- Holds a cable socket under a tail boom, so that a plug can be pushed in and screwed home by hand.
- Datum: the boom's axis. The boom is a painted aluminium tube, 19 mm across.
- The socket's shell is 14 mm in diameter, parallel to the boom, 21 mm below it. It can be gripped over 24 mm; behind that comes its thread.
- A 6 mm steering tube runs alongside, 12.4 mm to starboard and 11.4 mm down.
- No holes may be made in the boom, since the antenna lead runs inside it.
- Hand force: about 50 N along the socket.
- Always flooded with sea water when in use. 40 needed a year.

Since the boom can't be drilled, the hanger is bonded on. Its top is a saddle of 9.55 mm radius that wraps about 94° of the boom. Over a length of 20 mm that gives some 310 mm² of glue. A 50 N push, 21 mm down, then peels it at about 1 MPa, which epoxy holds.

Below, a ring with a 14.3 mm bore and 1.85 mm walls takes the socket, which is bonded in too. The body is 18 mm wide, because the steering tube passes only 0.4 mm from its side.

PA12 doesn't corrode and sets up no galvanic couple with the boom. Printing gives both curved seats in one piece, without a mould for 40 a year.

The part in build123d (millimetres):

```python
"""Socket hanger."""

from build123d import *

LOCK_THREAD = (14, 1)
BOOM_D, BOOM_Z = 19, 90
SOCKET_Z = BOOM_Z - 21
SOCKET_D = LOCK_THREAD[0]
HANGER_L = 20

drop = BOOM_Z - SOCKET_Z
with BuildPart() as hanger:
    with BuildSketch(Plane.YZ):
        with Locations((0, -drop)):
            Circle(SOCKET_D / 2 + 2)
            Rectangle(SOCKET_D + 4, drop - 6.5, align=(Align.CENTER, Align.MIN))
            Circle(SOCKET_D / 2 + 0.15, mode=Mode.SUBTRACT)
        Circle(BOOM_D / 2 + 0.05, mode=Mode.SUBTRACT)
    extrude(amount=HANGER_L)

result = hanger.part
```
